- Temperature knob of a bench heater, turned by finger and thumb through 270°. It must show its setting against a scale.
- Datum: the panel's face, z outward, on the spindle's axis.
- A brass sleeve, 13 mm in diameter, sits inside from z 3.2 to 15.2. It takes the spindle, and an M3 set screw from the side at z 10.2. The screw bears on the spindle's flat, which must lie 90° anticlockwise from the pointer, seen from the front.
- The spindle's panel nut is 15 mm over its corners, and the bush through it reaches z 2.3.
- Scale marks on the panel begin at 16.5 mm radius.
- A bright cap, 17 mm across, with a spigot 12 mm in diameter and 1 mm long, covers the front.
- Torque: up to 60 N mm.
- Hands may be wet with water or ethanol. The panel is warm.
- 1,000 a year.

Phenolic stays hard when warm and stands ethanol. It is pressed to shape on its own, and the brass sleeve is glued in afterwards, because the wall is too thin to be moulded round it.

- The grip is 20 mm across, so 60 N mm asks only 3 N from each of two fingers. Thirty shallow flutes keep wet fingers from slipping. The sides taper 1.5° to leave the mould.
- A 29 mm skirt hides the nut and ends 2 mm short of the scale. A 1 mm groove in its slope is the pointer.
- The back starts 1.2 mm off the panel, so it never rubs, and is hollowed round the sleeve to clear the nut.
- The wall round the sleeve is at least 2.5 mm thick, measured at the flutes, and 3.3 mm covers its end. Handbooks ask for about 5.5 mm of phenolic round a moulded-in sleeve of this size, as it shrinks onto the brass and can crack. So the bore is 13.2 mm, which leaves 0.1 mm all round for epoxy, and the sleeve is glued in with its screw hole in line with the knob's.
- A 3.2 mm side hole lets the set screw through to the brass.
- The recess in front is 1.2 mm deep, which leaves room for glue under the cap's spigot.

The model, in build123d:

```python
"""Knob. Here z 0 is its back, 1.2 mm off the panel's face."""

from math import radians, tan
from build123d import *

GAP = 0.2                               # room for glue, under the cap's spigot and across the sleeve
SKIRT_D = 29
SKIRT_T = 2
GRIP_D = 20
GRIP_Z = 5
KNOB_H = 18.5
FLUTES = 30
FLUTE_R = 0.7
DRAFT = 1.5
SPIGOT_D, SPIGOT_H, HOLLOW = 12, 1, 2.6
INSERT_D, INSERT_L, INSERT_Z, KNOB_SCREW_Z, KNOB_SCREW_HOLE = 13, 12, 2, 9, 3.2
SOCKET_D = INSERT_D + GAP               # the sleeve is glued in, not moulded in
UP = (Align.CENTER, Align.CENTER, Align.MIN)

top_r = GRIP_D / 2 - (KNOB_H - GRIP_Z) * tan(radians(DRAFT))
with BuildPart() as knob:
    with BuildSketch(Plane.XZ):
        Polygon((0, INSERT_Z + INSERT_L), (SOCKET_D / 2, INSERT_Z + INSERT_L), (SOCKET_D / 2, HOLLOW),
                (GRIP_D / 2 - 1.5, HOLLOW), (GRIP_D / 2 + 1, 0), (SKIRT_D / 2, 0), (SKIRT_D / 2 - 0.2, SKIRT_T),
                (GRIP_D / 2, GRIP_Z), (top_r, KNOB_H), (SPIGOT_D / 2 + 0.2, KNOB_H),
                (SPIGOT_D / 2 + 0.15, KNOB_H - SPIGOT_H - GAP), (0, KNOB_H - SPIGOT_H - GAP), align=None)
    revolve(axis=Axis.Z)
    with Locations((0, 0, GRIP_Z + 0.5)), PolarLocations(GRIP_D / 2 + 0.1, FLUTES):
        Cylinder(FLUTE_R, KNOB_H, rotation=(0, -DRAFT, 0), align=UP, mode=Mode.SUBTRACT)
    with BuildSketch(Plane.XY.offset(SKIRT_T)), Locations(((SKIRT_D + GRIP_D) / 4 + 1, 0)):
        Rectangle(5, 1)                     # pointer
    extrude(amount=GRIP_Z - SKIRT_T, taper=-3, mode=Mode.SUBTRACT)
    with BuildSketch(Plane.XZ), Locations((0, KNOB_SCREW_Z)):
        Circle(KNOB_SCREW_HOLE / 2)
    extrude(amount=-GRIP_D, mode=Mode.SUBTRACT)

result = knob.part
```
